A car carrier rolls sideways on rails, and this part closes one end of it, carries the wheels there and stops the travel. Measure from the carrier's middle, at the height of its drive shafts. Two beams, 80 wide and 160 high, butt against the part at 390 mm each way. Bearings for 30 mm shafts sit at 285 each way, each on two M14 bolts 58.5 above and below. Idle wheels on M20 studs sit at 505 each way and 0.5 higher; each can take 8 kN, acting 50 mm outside. On one side only, 40 mm buffers centred 120 below must be met at 1,090 on the way home and at 1,010 on the way back. At home a 20 mm bolt, also 120 below, holds the carrier from the inner side against 4.1 kN of wind. 720 a year, outdoors.

One flat S235 profile, laser-cut from 20 mm plate, does all three jobs. The thickness comes from the studs: M20 threads get a full diameter of depth, and no nuts are needed behind them. The M14 threads for the bearings are cut in the same plate.

The body is 1,120 x 160, as high as the beams, with 55 mm beyond each stud. The shaft holes are 40 mm, so the bearings alone locate the shafts. Stud holes lie 0.5 higher than the shafts.

On one side the lower 80 mm runs on as a tail to 1,090. There a tab 80 wide hangs to 140 below the shafts, which meets a 40 mm buffer centred at 120 over nearly its full height, in a strip as wide as the plate is thick. Its two edges, at 1,010 and 1,090, are the two stops, and the inner one also meets the bolt. Wind of 4.1 kN, 80 mm below the tail's middle, gives 15 MPa in bending.

CAD program (CadQuery, mm):

```python
"""Tailed truck plate."""

import cadquery as cq

AXLE_Z = 180
AXLE_Y = 285
IDLER_Y = 505
IDLER_RISE = 0.5  # the idlers leave the weight to the driven wheels, and carry while one of those is over a gap
TRUCK = (1120, 160, 20)
TAB_Z = 40
STOP_TAB_Y, TAIL_H = (1010, 1090), 80  # the tab's two edges, which are the stops, and the height of the tail
SHAFT_D = 30
BEARING_BOLT_Z = 58.5  # UCFL206


def truck_plate(tab):
    """A tab hangs from its outer end."""
    wide, high, thick = TRUCK
    tail_top = TAIL_H - high / 2
    tab_bottom = TAB_Z - AXLE_Z
    outline = [
        (-wide / 2, -high / 2),
        (tab[0], -high / 2),
        (tab[0], tab_bottom),
        (tab[1], tab_bottom),
        (tab[1], tail_top),
        (wide / 2, tail_top),
        (wide / 2, high / 2),
        (-wide / 2, high / 2),
    ]
    return (
        cq.Workplane("YZ")
        .polyline(outline)
        .close()
        .extrude(thick / 2, both=True)
        .edges("|X")
        .fillet(5)
        .faces(">X")
        .workplane(origin=(0, 0, 0))
        .pushPoints([(-AXLE_Y, 0), (AXLE_Y, 0)])
        .hole(SHAFT_D + 10)
        .faces(">X")
        .workplane(origin=(0, 0, 0))
        .pushPoints([(-IDLER_Y, IDLER_RISE), (IDLER_Y, IDLER_RISE)])
        .hole(20)
        .faces(">X")
        .workplane(origin=(0, 0, 0))
        .rarray(2 * AXLE_Y, 2 * BEARING_BOLT_Z, 2, 2)
        .hole(14)
    )


result = truck_plate(STOP_TAB_Y)
```
